Through the middle of a wrist drive runs a tube that leads a twisting harness and brings the output's angle to the rear, where an encoder ring reads it; 160 are needed a year. Measured back from the front of the output hub, the tube is held in that hub's 10.77 mm bore from 0 to 4 mm, centres a gear cup with a 10.81 mm bore from 4.2 to 7 mm, carries a rubber V-ring made for an 11 mm shaft just ahead of 12 mm, passes through a motor shaft with a 12 mm bore from 12 to 54.5 mm, and ends in the ring, with a 10 mm bore, from 56.5 to 59 mm. The harness needs 8.3 mm clear inside a sleeve 0.25 mm thick, and the tube carries no torque beyond the seal's drag.

The sizes close in from both sides. Harness and sleeve need a bore of 8.8 mm, and the motor shaft spins round the tube in 12 mm. Drawn 11 × 1 mm tube fits: 9 mm inside, and 0.5 mm of air to the shaft all round. The V-ring also sits on its stock diameter, so most of the 59 mm length needs no machining.

Aluminium 6061-T6 is enough, as the tube only carries a ring and a seal.

The front 7 mm is turned to 10.8 mm. That one diameter presses into the hub, with 0.015 mm of grip on the radius, and centres the gear cup with 0.005 mm of play. The small step behind it stops against the cup.

At the rear, 2.5 mm is turned to just under 10 mm. The encoder ring slides on there against a shoulder and is bonded, so the thin wall, 0.49 mm at that place, never sees a press. The front edges are chamfered 0.3 mm and the rear ones 0.1 mm.

The part in build123d (millimetres):

```python
"""Wrist cable tube."""

import math
from build123d import *

BOND = 0.012  # play on the radius under the code ring, which slides on and is held by retaining compound
BREAK = 0.3
READER = (9, 16, 3.5)
SHIELD_T = 1
CODE_W = 2.5
TUBE_STEP = 0.5
MOTOR_HEAD_AT = 2 * SHIELD_T
OUTPUT_HEAD_AT = MOTOR_HEAD_AT + READER[2] + SHIELD_T
MOTOR_RING_AT, OUTPUT_RING_AT = (head + (READER[2] - CODE_W) / 2 for head in (MOTOR_HEAD_AT, OUTPUT_HEAD_AT))
TUBE_WALL = 1
W_BOSS_Z = -7
W_BRAKE_BACK = -49.5
W_TUBE_R = 5.5
W_TUBE_END_R = 5.4


def chamfered(outline):
    """The corners of an outline, each chamfer as two."""
    points = []
    for before, corner, after in zip(outline[-1:] + outline, outline, outline[1:] + outline):
        if len(corner) == 2:
            points.append(corner)
        else:
            for other in (before, after):
                share = corner[2] / math.dist(corner[:2], other[:2])
                points.append((corner[0] + (other[0] - corner[0]) * share, corner[1] + (other[1] - corner[1]) * share))
    return points


def section(outline):
    with BuildSketch(Plane.XZ) as half:
        with BuildLine():
            Polyline(*chamfered(outline), close=True)
        make_face()
    return half.sketch


def tube_tail(r, back):
    """The seat of the output's code ring."""
    shoulder, seat = back - OUTPUT_RING_AT, r - TUBE_STEP - BOND
    return [(r, shoulder, 0.1), (seat, shoulder), (seat, shoulder - CODE_W, 0.1), (r - TUBE_WALL, shoulder - CODE_W, 0.1)]


W_CABLE_TUBE = [(W_TUBE_R - TUBE_WALL, 0, BREAK), (W_TUBE_END_R, 0, BREAK), (W_TUBE_END_R, W_BOSS_Z), (W_TUBE_R, W_BOSS_Z), *tube_tail(W_TUBE_R, W_BRAKE_BACK)]

with BuildPart() as tube:
    revolve(section(W_CABLE_TUBE), Axis.Z)

result = tube.part
```
